- When pulled 2.2 mm rearward, the part lifts two sprung flaps out of a plug's sides; two springs then return it.
- Datum, mm: plug's rear face x 0, centreline y 0, underside z 0.
- The plug is 22.58 wide. The flaps' cage takes it up to x 34.4; ahead of there the part stays within the plug's sides.
- Flaps: ends at x 46.43, inner faces y ±10.39. Lift them past y ±10.8, with 22.18 across at most.
- Side channels: floor y ±10.8 (±9.85 behind x 7.6), z 3 to 8.6; pocket floor y ±9.99 under the flaps. Ahead of x 46.4 only z 4.35 to 7.25 is open, to x 49.7.
- Stop notches above the channels: x 1.55 to 17.65, up to z 10.05.
- Behind x 27.5 the body's underside is at z 0.5 and ±10.8 wide.
- Springs: axes y ±8.65, z 5.8; ends at x 19.4; 3 N each at home, 6 N pulled.
- A soft handle is moulded on behind x −0.7 and may pull with 90 N at z 1.1.
- 150,000 a year.

Only a thin, stiff arm fits beneath the flaps, so the slider is one U of hard 301 stainless strip, 0.3 mm thick, made in a progressive die. Bends have inside radii of 1.2 mm, and 1.8 mm at the bridge, to suit hard strip.

Once fitted, each arm dips to an outer face at y 10.35, just under its flap. It then rises 0.7 mm in 1.2 mm, about 30 degrees. The fitted tips measure 22.10 mm across, so they carry the flaps 0.25 mm past the release point.

The model draws the free shape, in which each arm toes in by 0.8 degrees more from x 30.5 and the tips are about 21.6 mm across. The springs push 2.45 mm inside the arms and splay them by about 0.8 degrees, so a part made to the fitted shape would have each tip 0.26 mm too far out: 22.62 mm across, where 22.18 is allowed. The free arms stand up to 0.16 mm inside the pocket floors, whose lead-in spreads them as the shells close.

Fingers 1.5 mm high are bent inward from windows in the arms to meet the springs. Lugs reach up to z 9.9 and stop the slider at both ends, so the straight overpull leaves the arms behind the weakened windows. The full arm, 5.3 by 0.3 mm, is pulled 4.7 mm below its middle and sees 45 / 1.59 + 45 × 4.7 / 1.40 = 180 MPa, which is low for hard strip.

At the rear, three 1.4 mm holes and a downward hook in each arm key the handle.

The model, in CadQuery:

```python
"""Release slider."""

import math

import cadquery as cq

WIDTH = 22.58
STOP_X = 91  # OSFP forward stop
BACK_X = 27.5
BACK_Z = 0.5
EDGE_R = 0.4
AXIS = 5.8  # height of the cable, the springs and the middle of the arms
SLIDE_PLAY = 0.15
LEAD_IN = 0.6
ARM_H = 5.3
STRIP, BEND_R, BRIDGE_R = 0.3, 1.2, 1.8  # hard strip bends at four thicknesses across its grain and six along it
LATCH_X, LATCH_DEPTH, RELEASE_W = STOP_X - 44.57, 0.9, 22.18  # OSFP latch shoulder, pocket depth and width across the release tips
ARM_Y, TAIL_Y = 11.1, 10.4
DIP_Y, TIP_Y = WIDTH / 2 - LATCH_DEPTH - STRIP / 2, (RELEASE_W - STRIP) / 2
TAIL_X, JOG_X, JOG_END, TIP_H = -4.6, 6, 7.6, 2.6
DIP_X, DIP_END, ARM_END, RISE_X, RISE_END, TIP_X = (LATCH_X + x for x in (-8, -5, -0.8, 0.3, 1.5, 2.6))
TOE_IN_X = 30.5
TOE_IN = 0.04
TOE_IN_FREE = 0.8  # degrees that the free arms toe in further, since the springs splay them
ARM_PATH = [(TAIL_X, TAIL_Y), (JOG_X, TAIL_Y), (JOG_END, ARM_Y), (TOE_IN_X, ARM_Y),
            *[(x, y - TOE_IN - (x - TOE_IN_X) * math.tan(math.radians(TOE_IN_FREE))) for x, y in (
                (DIP_X, ARM_Y), (DIP_END, DIP_Y), (RISE_X, DIP_Y), (RISE_END, TIP_Y), (TIP_X + 1, TIP_Y))]]  # the profile trims the tips
ARM_LOW, ARM_TOP = AXIS - ARM_H / 2, AXIS + ARM_H / 2
BRIDGE_X, BRIDGE_END, BRIDGE_Z = 19.6, BACK_X - LEAD_IN, BACK_Z - SLIDE_PLAY - STRIP / 2  # behind the cage's mouth
BRIDGE_PATH = [(-ARM_Y, ARM_LOW), (-ARM_Y, BRIDGE_Z), (ARM_Y, BRIDGE_Z), (ARM_Y, ARM_LOW)]
LUG_X, LUG_END, LUG_Z = 3.8, 17.6, 9.9
FINGER_X, FINGER_Y, FINGER_H = 19.4, 7.6, 1.5
WINDOW_X, WINDOW_END, WINDOW_H = 16.1, 21.2, 2.4
FINGER_PATH = [(WINDOW_END, ARM_Y), (FINGER_X + STRIP / 2, ARM_Y), (FINGER_X + STRIP / 2, FINGER_Y)]
HOOK_END, HOOK_Z, ANCHOR_X, ANCHOR_D, ANCHOR_ZS = -1.4, 1.1, -3, 1.4, (2.4, 4.7, 7)  # the hook and holes that key the tab


def span(x0, x1, height, z, radius=EDGE_R):
    """A block from x0 to x1, centred on height z, with its edges across the slider rounded."""
    return (
        cq.Workplane("XY")
        .box(x1 - x0, 2 * WIDTH, height)
        .edges("|Y")
        .fillet(radius)
        .translate(((x0 + x1) / 2, 0, z))
    )


def bent_strip(section, points, radius=BEND_R):
    """The section of the slider's strip, bent along these points of its middle."""
    half = STRIP / 2
    # up the left side of the path, then back along the other
    for path, go in ((points, cq.Workplane.moveTo), (points[::-1], cq.Workplane.lineTo)):
        path = [cq.Vector(*p) for p in path]
        ways = [(b - a).normalized() for a, b in zip(path, path[1:])]
        lefts = [cq.Vector(-way.y, way.x) for way in ways]
        start, end = path[0] + lefts[0] * half, path[-1] + lefts[-1] * half
        section = go(section, start.x, start.y)
        for i, corner in enumerate(path[1:-1]):
            bend = math.copysign(radius + half, ways[i].cross(ways[i + 1]).z)  # positive to the left
            setback = abs(bend) * math.tan(ways[i].getAngle(ways[i + 1]) / 2)
            centre = corner - ways[i] * setback + lefts[i] * bend
            a = corner - ways[i] * setback + lefts[i] * half
            mid = centre + (corner - centre).normalized() * abs(bend - half)
            b = corner + ways[i + 1] * setback + lefts[i + 1] * half
            section = section.lineTo(a.x, a.y).threePointArc((mid.x, mid.y), (b.x, b.y))
        section = section.lineTo(end.x, end.y)
    return section.close()


profile = (
    span(TAIL_X, ARM_END, ARM_H, AXIS)
    .union(span(DIP_END, TIP_X, TIP_H, AXIS, 0.8))
    .union(span(LUG_X, LUG_END, 2 * (LUG_Z - ARM_TOP), ARM_TOP, 0.25))
    .union(span(TAIL_X, HOOK_END, 2 * (ARM_LOW - HOOK_Z), ARM_LOW))
    .cut(span(WINDOW_X, WINDOW_END, WINDOW_H, AXIS, 0.2))
    .cut(
        cq.Workplane("XZ")
        .pushPoints([(ANCHOR_X, z) for z in ANCHOR_ZS])
        .circle(ANCHOR_D / 2)
        .extrude(2 * WIDTH, both=True)
    )
)

finger = bent_strip(cq.Workplane("XY", origin=(0, 0, AXIS)), FINGER_PATH).extrude(FINGER_H / 2, both=True)

bridge = bent_strip(cq.Workplane("YZ", origin=(BRIDGE_X, 0, 0)), BRIDGE_PATH, BRIDGE_R).extrude(BRIDGE_END - BRIDGE_X)

slider = (
    bent_strip(cq.Workplane("XY"), ARM_PATH)
    .extrude(LUG_Z)
    .intersect(profile)
    .union(finger)
    .mirror("XZ", union=True)
    .union(bridge)
)

result = slider
```
